The back of our robot's hull needs an upright wall round the tail. Heights are from the ground, x from the hull's middle toward the tail.

In plan the outer face runs through (288, 200), (364, 81), (364, -81) and (288, -200). The side walls end at x 286.3 and are 2 mm thick, with outer faces at y ±200. A sloping skin covers the tail from above: its underside is 233 high at x 288 and falls at 36° to 178 at x 364. A floor plate fits inside the wall, between heights 90 and 92, and the wall ends level with its underside.

People push the robot here by hand. It works in rain, and all seams must close without filler pieces. We build 20 robots a year, with one such wall each.

Three flat faces could be three plates, but that puts two upright seams at the corners that people push. I bend one strip of 2 mm DC01 twice instead, by 32.6° each time, with an inside radius of 2 mm. The sheet matches the side walls' thickness. The ends are cut square to the legs, so only their inner edges touch the side walls' ends. This leaves an upright V groove, 1.7 mm wide at the outside, which a weld fills and seals.

The laser cuts the upper edge to follow the skin. It is level at 178 mm across the tip, then climbs along both legs to 233 mm. The cut is square to the sheet, so at the tip the skin touches the outer edge and stands about 1.5 mm clear of the inner one. A weld along the outer edge seals the seam.

The lower edge is straight at 90 mm, flush with the floor plate. The laser leaves its outer corner sharp, where a pushing hand can reach it, so I have it broken by 0.3 mm from end to end before the wall is welded in. There are no holes, so the seams are the only places to seal.

The model, in CadQuery:

```python
"""Tail band. Drawn with its tip toward -x; a half turn about the upright z axis brings it to the tail. z = 0 is the ground."""

import math
import cadquery as cq

SHEET, BEND_R = 2, 2
EDGE_BREAK = 0.3  # on the cut edge that a pushing hand meets
HULL_Y = 200
HULL_TOP = 272
CHIN_Z = 90
TIP_X, TIP_Y, SIDE_X = 364, 81, 288  # the nose in plan; the tail is the same
SLOPE = 36  # of hood and tail
TAIL_X = 238
SLOPE_TAN = math.tan(math.radians(SLOPE))
CORNER_ANGLE = math.degrees(math.atan2(SIDE_X - TIP_X, TIP_Y - HULL_Y)) % 180  # by which the bands turn back
CORNER_SIN, CORNER_COS = math.sin(math.radians(CORNER_ANGLE)), math.cos(math.radians(CORNER_ANGLE))
CORNER_L = math.hypot(TIP_X - SIDE_X, HULL_Y - TIP_Y)
SIDES = (-1, 1)

CREASE = SHEET * math.tan(math.radians(SLOPE / 2))  # by which the underside's creases lie further in


def under(x, crease):
    """Height of a slope's underside at x; crease is where its outer face leaves the top."""
    return HULL_TOP - SHEET - SLOPE_TAN * (abs(x) - abs(crease) + CREASE)


def band_leg(side):
    """The outer face of a band's slanting leg: x runs away from the tip, y is up."""
    return cq.Plane(
        origin=(-TIP_X, side * TIP_Y, 0),
        xDir=(CORNER_SIN, side * CORNER_COS, 0),
        normal=(side * CORNER_COS, -CORNER_SIN, 0),
    )


bottom = CHIN_Z
tip_top = under(TIP_X, TAIL_X)
leg_top = under(SIDE_X, TAIL_X) - 0.05

half_turn = math.tan(math.radians(CORNER_ANGLE / 2))
tangent = (BEND_R + SHEET) * half_turn
inner_tip = (-TIP_X + SHEET, TIP_Y - SHEET * half_turn)
inner_end = (-SIDE_X + SHEET * CORNER_COS, HULL_Y - SHEET * CORNER_SIN)

wall = (
    cq.Workplane("XY", origin=(0, 0, bottom))
    .polyline([
        (-SIDE_X, HULL_Y),
        (-TIP_X, TIP_Y),
        (-TIP_X, -TIP_Y),
        (-SIDE_X, -HULL_Y),
        (inner_end[0], -inner_end[1]),
        (inner_tip[0], -inner_tip[1]),
        inner_tip,
        inner_end,
    ])
    .close()
    .extrude(tip_top - bottom)
)
# the bends, inside and outside
wall = wall.edges("|Z").edges(">>X[1]").fillet(BEND_R)
wall = wall.edges("|Z").edges("<X").fillet(BEND_R + SHEET)

for s in SIDES:
    leg = (
        cq.Workplane(band_leg(s))
        .polyline([(tangent, bottom), (tangent, tip_top), (CORNER_L, leg_top), (CORNER_L, bottom)])
        .close()
        .extrude(s * SHEET)
    )
    wall = wall.union(leg)

# the lower edge's outer corner; from the tip it runs on round both bends to the ends
wall = wall.faces("<Z").edges("<X").chamfer(EDGE_BREAK)

result = wall
```
